Rear half and foot of a removable three-LED lamp for a sewer crawler; 200 a year. Origin: front edge of the mounting surface, middle; h up, d back.
- It sits over a fixed block 26.5 wide, 6.5 high, d 0 to 44. An M4 screw enters the block from above at d 40.3.
- A 14 mm hollow stem, bonded into the body at d 12 up to h 14.5, carries two wires and locks in the block.
- When the lamp is off, a 14 mm plug closes the stem's hole. It is 11.5 long, with an O-ring 1.4 to 3.4 from its inner end, and must be stored in the lamp, inner end up, reachable from below, at d 27.5.
- Lamp front: 83.6 wide, h 13.3 to 51.2, bolted on at d 0 with M2.5 screws from behind at x ±11.5, h 40; sealed by a 1.5 mm cord.
- LED board: 74.6 × 26 × 1.6 mm, centred at h 30.8, flush with the joint; about 2.4 W. Its LEDs sit at x 0, h 28.2 and at x ±24.5, h 31.5.
- At most 0.6 kg for the whole lamp. 1 bar outside.

The LEDs' heat has to reach the water or air behind, so the board lies flat on solid metal behind all three. I mill the body from aluminium, 36 mm deep, and black anodise it. Four slots, 4 mm wide and 8 mm deep, cut fins into the back.

The board sits in a 1.6 mm pocket with the cord's groove around it; 1.3 mm of rim remains outside the groove. The two M2.5 screws pass through the sealed side, so they need sealing rings under their heads, which sit 13 mm deep.

Below, the foot straddles the fixed block with 0.1 mm to each side. Its walls are only 1.4 mm thick, but they just keep the lamp from twisting; stem and screw hold it. The foot runs 8 mm further back than the lamp, so the M4 screw is reached from above.

The stem's bore leads by a 6 mm hole, which runs up to h 41, to a small room behind the board for the joints. A 16 mm room in the middle of the board lies right behind the middle LED and leaves it no metal at its back. So the room is only 10 mm wide and sits at h 38: its edge stays 4.8 mm above the middle of that LED, which has 7.4 mm of metal between the board and the 6 mm hole. I ask the board's designer to put the two wire pads on the board's back at x 0, h 38, within the room's 10 mm.

A blind bore behind the stem keeps the plug. Without a vent, the O-ring shuts in about 8.6 mm of air, and a push of 50 N (3.2 bar on 154 mm²) still leaves the plug 2 mm out, so the lamp can't sit down on the block. A 1 mm hole, drilled into the bore from the back at x 0, h 17.4, lets the air out; it starts 0.3 mm above the ring's groove, so the ring never crosses it.

The part in CadQuery (millimetres):

```python
"""Body of the lamp pod. x runs across, y up and z forward; the mounting surface lies at y = 52.5, so h = y - 52.5 and d = -z."""

import math
import cadquery as cq

CLEARANCE = {1.6: 1.8, 2: 2.4, 2.5: 2.9, 3: 3.4, 4: 4.5, 5: 5.5, 6: 6.6}
CAP_HEAD = {1.6: 3, 2: 3.8, 2.5: 4.5, 3: 5.5, 4: 7, 5: 8.5}
DRILL_POINT = 140
LEAD_IN = 0.5
GROOVE = (2, 1.15)
MOUNT_TOP = 52.5
STEM_Z = -12
SHOE_HALF = 13.25
SHOE_H = 6.5
SHOE_L = 44
STEM_D = 14
SHOE_TOP = MOUNT_TOP + SHOE_H
STEM_FOOT = MOUNT_TOP - 5
STEM_TOP = SHOE_TOP + 8
HEEL_T, HEEL_SCREW_Z, BLANK_Z = 4, -40.3, -27.5  # the pod's heel, and where its blanking plug is kept
STALK_HALF = 14.75
POD_END = (24.3, 83.3)
POD_R = 17.5
POD_TOP = 103.7
POD_L = 36
STEM_BORE = 6
ROOM_D, ROOM_Y = 10, MOUNT_TOP + 38  # room for the leads, above the middle LED
VENT_D, VENT_Y = 1, MOUNT_TOP + 17.4  # vent of the blanking plug's bore, above the plug's O-ring
POD_SCREWS, POD_BOARD, POD_GROOVE_R, POD_FINS = [(-11.5, 92.5), (11.5, 92.5)], (74, 26, 1.6), 15.2, (4, 8, [-29, -21, 21, 29])


def polar(radius, degrees):
    return radius * math.cos(math.radians(degrees)), radius * math.sin(math.radians(degrees))


def block(half, y0, y1, z0, z1):
    """A block centred across the pod."""
    return cq.Workplane("XY", origin=(0, y0, z0)).box(2 * half, y1 - y0, z1 - z0, centered=(True, False, False))


def upright(y, z, *profile):
    """A cutter of the profile (radius, depth) that runs up from y."""
    corners = [(0, 0), *profile, (0, profile[-1][1])] if profile[-1][0] else [(0, 0), *profile]
    return cq.Workplane("XY", origin=(0, y, z)).polyline(corners).close().revolve(360, (0, 0, 0), (0, 1, 0))


def seat(y, z, d, depth):
    """A seat with a lead-in."""
    return upright(y, z, (d / 2 + LEAD_IN, 0), (d / 2, LEAD_IN), (d / 2, depth))


def pod_outline():
    (x, y), rise = POD_END, POD_TOP - POD_END[1] - POD_R
    crown = POD_R + (x * x + rise * rise) / (2 * rise)
    lean = math.degrees(math.asin(x / (crown - POD_R)))
    dx, dy = polar(POD_R, 90 - lean)
    return (
        cq.Workplane("XY", origin=(0, 0, -POD_L))
        .moveTo(-x, y - POD_R)
        .lineTo(x, y - POD_R)
        .threePointArc((x + POD_R, y), (x + dx, y + dy))
        .threePointArc((0, POD_TOP), (-x - dx, y + dy))
        .threePointArc((-x - POD_R, y), (-x, y - POD_R))
        .close()
    )


def pod_slot(r, depth):
    """A slot of radius r, sunk into the front of the pod."""
    return cq.Workplane("XY", origin=(0, POD_END[1], 0)).slot2D(2 * (POD_END[0] + r), 2 * r).extrude(-depth)


POD_SCREW_Z = -POD_L + 13

(wide, deep, fins), belly = POD_FINS, POD_END[1] - POD_R
back = cq.Workplane("XY", origin=(0, 0, -POD_L))

pod = (
    pod_outline()
    .extrude(POD_L)
    .union(block(STALK_HALF, MOUNT_TOP + 0.5, belly, -POD_L, 0))
    .union(block(STALK_HALF, MOUNT_TOP + 0.5, SHOE_TOP + HEEL_T, -SHOE_L, -POD_L))
    .cut(block(SHOE_HALF + 0.1, MOUNT_TOP, SHOE_TOP, -SHOE_L, 0))
)

heel_r = CLEARANCE[4] / 2
pod = pod.cut(upright(SHOE_TOP, HEEL_SCREW_Z, (heel_r, 0), (heel_r, HEEL_T)))
pod = pod.cut(seat(SHOE_TOP, STEM_Z, STEM_D, STEM_TOP - SHOE_TOP))
pod = pod.cut(seat(SHOE_TOP, BLANK_Z, STEM_D, SHOE_TOP - STEM_FOOT))
pod = pod.cut(back.pushPoints([(0, VENT_Y)]).circle(VENT_D / 2).extrude(POD_L + BLANK_Z))  # lets the air out as the blanking plug goes in

pod = pod.cut(pod_slot(POD_BOARD[1] / 2 + 0.2, POD_BOARD[2]))
width, depth = GROOVE
pod = pod.cut(pod_slot(POD_GROOVE_R + width / 2, depth).cut(pod_slot(POD_GROOVE_R - width / 2, depth)))

pod = pod.cut(
    back.pushPoints([(x, (belly + POD_TOP) / 2) for x in fins])
    .rect(wide, POD_TOP - belly + 2)
    .extrude(deep)
)

pod = pod.cut(back.pushPoints(POD_SCREWS).circle(CAP_HEAD[2.5] / 2 + 0.25).extrude(POD_SCREW_Z + POD_L))
pod = pod.cut(back.pushPoints(POD_SCREWS).circle(CLEARANCE[2.5] / 2).extrude(POD_L))

bore_r, bore_l = STEM_BORE / 2, ROOM_Y + 3 - MOUNT_TOP
point = bore_r / math.tan(math.radians(DRILL_POINT / 2))
pod = pod.cut(upright(MOUNT_TOP, STEM_Z, (bore_r, 0), (bore_r, bore_l), (0, bore_l + point)))
pod = pod.cut(cq.Workplane("XY", origin=(0, ROOM_Y, 0)).circle(ROOM_D / 2).extrude(STEM_Z))  # room for the leads

result = pod
```
